This frame hangs an inverter beside a pump's motor. Datum: lower front corner, motor side; x away from the motor, y rearwards, z up, in mm. Pairs are y/z unless marked.

- Motor mount, x 0: M5 threads on a 70 square about 29/52; leads at its centre, in a grommet for a 24 hole.
- Switch cable: grommet for a 16 hole, 115/116.
- Oil case: M4 boss, x 1.5, −17/157.
- Board, at x 12, entering from the rear: M3 screws at 12/13, 91/13, 128/13, 46.5/45, 128/66, 12/167, 128/167, 14/100, 88/100, 14/140, 88/140.
- Fan under the top, 92 square: centre x 64.5, y 70; screws on an 82.5 square.
- Panels 181 high, inner faces y 1.5 and 138.5. M3 screws, x/z: 24/10, 92/10, 24/171, 92/171 in front; 24/10, 92/10, 64.5/171 behind.
- Side cover: inner face x 112.5.
- Box weight: allow 30 N.
- Earthed, IP20. 3,000 yearly.

Motor, board and fan all need a face, and the board enters from the rear. One sheet bent twice gives wall, floor and roof and leaves three sides open. I use 1.5 mm stainless 304, laser-cut and folded. It needs no paint, so every screwed joint can carry the earth.

Two motor screws lie at y = 29 − 35 = −6, ahead of the front panel, and the oil case's boss lies at −17. The wall therefore runs on to y −23 as an ear, and these three screws stay outside the box.

Floor and roof end 0.2 mm short of panels and cover, so bending errors do not hold the joints open. Seven 10 mm tabs, folded from them between relief slots, take press-in nuts for the panels. Eleven 4.2 mm holes take the board's standoffs.

The fan breathes through 2.8 mm slots in the roof, eight sectors of seven. They open about 3,500 mm² and keep fingers out.

The model, in FreeCAD:

```python
"""Inverter chassis."""

import math
import FreeCAD as App
import Part
from FreeCAD import Vector

X, Y, Z = Vector(1, 0, 0), Vector(0, 1, 0), Vector(0, 0, 1)


def square(pitch, u=0, v=0):
    return [(u + i * pitch / 2, v + j * pitch / 2) for i, j in ((-1, -1), (1, -1), (1, 1), (-1, 1))]


TERMINAL_PITCH = 70
LEAD_HOLE = 24
BOX_W, BOX_D, BOX_H, SHEET, BEND_R, SEAM = 114, 140, 181, 1.5, 1.5, 0.2
FOLD, LEADS = SHEET + BEND_R, (29, 52)
EAR = 23
EAR_SCREW = (-17, 157)
SENSOR = (115, 116)
TAB_W = 10
TAB_L = 15
TAB_SCREW = 10
TAB_XS = (24, 92)
CLINCH_HOLE = 4.2
GRILLE_AT, GRILLE_IN, GRILLE_PITCH, GRILLE_SLOT, GRILLE_ROWS, SPOKE = (64.5, 70), 15, 4.4, 2.8, 7, 1.8
BLOWER_PITCH = 82.5
FRONT_SCREWS = [(x, z) for x in TAB_XS for z in (TAB_SCREW, BOX_H - TAB_SCREW)]
REAR_SCREWS = [(GRILLE_AT[0], BOX_H - TAB_SCREW), *((x, TAB_SCREW) for x in TAB_XS)]
TAB_HOLES = ([(Vector(x, SHEET, z), Y) for x, z in FRONT_SCREWS]
             + [(Vector(x, BOX_D - SHEET, z), -Y) for x, z in REAR_SCREWS])
BOARD_AT = (12, 7, 8)
BOARD_W = 126
BOARD_H = 164
BOARD_SCREWS = [(u, v) for u in (5, BOARD_W - 5) for v in (5, BOARD_H - 5)] + [(BOARD_W - 5, 58), (84, 5), (39.5, 37)]  # the last three support the board beside its choke and capacitor
MODULE_AT = (44, 112)
SINK_W = 65
SINK_L = 50
SINK_EAR = 9
POSTS = [(MODULE_AT[0] + i * (SINK_W + SINK_EAR) / 2, MODULE_AT[1] + j * (SINK_L / 2 - 5)) for i, j in square(2)]
STANDOFF_HOLES = [(Vector(0, BOARD_AT[1] + u, BOARD_AT[2] + v), X) for u, v in BOARD_SCREWS + POSTS]


def flange(start, out, up, width, leg):
    """A bend and its flat leg, from the middle of an edge of the sheet's outer face."""
    side = out.cross(up)
    corner = start - side * (width / 2)
    c = math.sqrt(0.5)

    def at(u, v):
        return corner + out * u + up * v

    section = Part.Wire([
        Part.Arc(at(0, 0), at(FOLD * c, FOLD - FOLD * c), at(FOLD, FOLD)).toShape(),
        Part.LineSegment(at(FOLD, FOLD), at(FOLD, FOLD + leg)).toShape(),
        Part.LineSegment(at(FOLD, FOLD + leg), at(BEND_R, FOLD + leg)).toShape(),
        Part.LineSegment(at(BEND_R, FOLD + leg), at(BEND_R, FOLD)).toShape(),
        Part.Arc(at(BEND_R, FOLD), at(BEND_R * c, FOLD - BEND_R * c), at(0, SHEET)).toShape(),
        Part.LineSegment(at(0, SHEET), at(0, 0)).toShape(),
    ])
    return Part.Face(section).extrude(side * width)


def relief(x, y, z, pitch, d, height):
    """A slot along y, centred on x and y, that rises from z."""
    r, h = d / 2, pitch / 2
    a, b = Vector(x + r, y + h, z), Vector(x - r, y + h, z)
    c, e = Vector(x - r, y - h, z), Vector(x + r, y - h, z)
    outline = Part.Wire([
        Part.Arc(a, Vector(x, y + h + r, z), b).toShape(),
        Part.LineSegment(b, c).toShape(),
        Part.Arc(c, Vector(x, y - h - r, z), e).toShape(),
        Part.LineSegment(e, a).toShape(),
    ])
    return Part.Face(outline).extrude(Z * height)


def grille():
    def side(r):
        return r * math.tan(math.pi / 8) - SPOKE / 2 / math.cos(math.pi / 8)

    centre = Vector(GRILLE_AT[0], GRILLE_AT[1], BOX_H - SHEET)
    slots = []
    for a in (GRILLE_IN + k * GRILLE_PITCH for k in range(GRILLE_ROWS)):
        b = a + GRILLE_SLOT
        corners = [(a, -side(a)), (b, -side(b)), (b, side(b)), (a, side(a)), (a, -side(a))]
        outline = Part.makePolygon([centre + Vector(u, v, 0) for u, v in corners])
        slot = Part.Face(outline).extrude(Z * SHEET)
        slots += [slot.rotated(centre, Z, 45 * i) for i in range(8)]
    return slots


width, length = BOX_D - 2 * (SHEET + SEAM), BOX_W - SHEET - SEAM

wall = Part.makeBox(SHEET, EAR + BOX_D, BOX_H - 2 * FOLD, Vector(0, -EAR, FOLD))
wall = wall.makeFillet(10, [e for e in wall.Edges
                            if e.CenterOfMass.y < -EAR + 0.01 and e.Length < 2 * SHEET])
holes = []
for places, d in (([LEADS], LEAD_HOLE), ([SENSOR], 16), (square(TERMINAL_PITCH, *LEADS), 5.5), ([EAR_SCREW], 5)):
    holes += [Part.makeCylinder(d / 2, SHEET, Vector(0, y, z), X) for y, z in places]
wall = wall.cut(holes)

part = wall.fuse([
    flange(Vector(0, BOX_D / 2, FOLD), -Z, X, width, length - FOLD),
    flange(Vector(0, BOX_D / 2, BOX_H - FOLD), Z, X, width, length - FOLD),
]).removeSplitter()
part = part.makeFillet(2, [e for e in part.Edges
                           if e.CenterOfMass.x > length - 0.01 and e.Length < 2 * SHEET])

cuts, tabs = [], []
for p, along in TAB_HOLES:
    face, up = (BOX_H, -Z) if p.z > BOX_H / 2 else (0, Z)
    root = p.y + along.y * FOLD
    cuts.append(Part.makeBox(TAB_W, FOLD, SHEET,
                             Vector(p.x - TAB_W / 2, min(p.y, root), min(face, face + up.z * SHEET))))
    for s in (-1, 1):  # bend reliefs
        cuts.append(relief(p.x + s * (TAB_W + 1.6) / 2, p.y, face - SHEET, 2 * FOLD + 0.6, 1.6, 2 * SHEET))
    tabs.append(flange(Vector(p.x, root, face), -along, up, TAB_W, TAB_L - FOLD))
part = part.cut(cuts).fuse(tabs).removeSplitter()

blower_holes = [Part.makeCylinder(2.65, SHEET, Vector(x, y, BOX_H - SHEET))
                for x, y in square(BLOWER_PITCH, *GRILLE_AT)]
part = part.cut(grille() + blower_holes)
part = part.cut([Part.makeCylinder(CLINCH_HOLE / 2, SHEET, p, along) for p, along in TAB_HOLES + STANDOFF_HOLES])

result = part
Part.show(result)
```
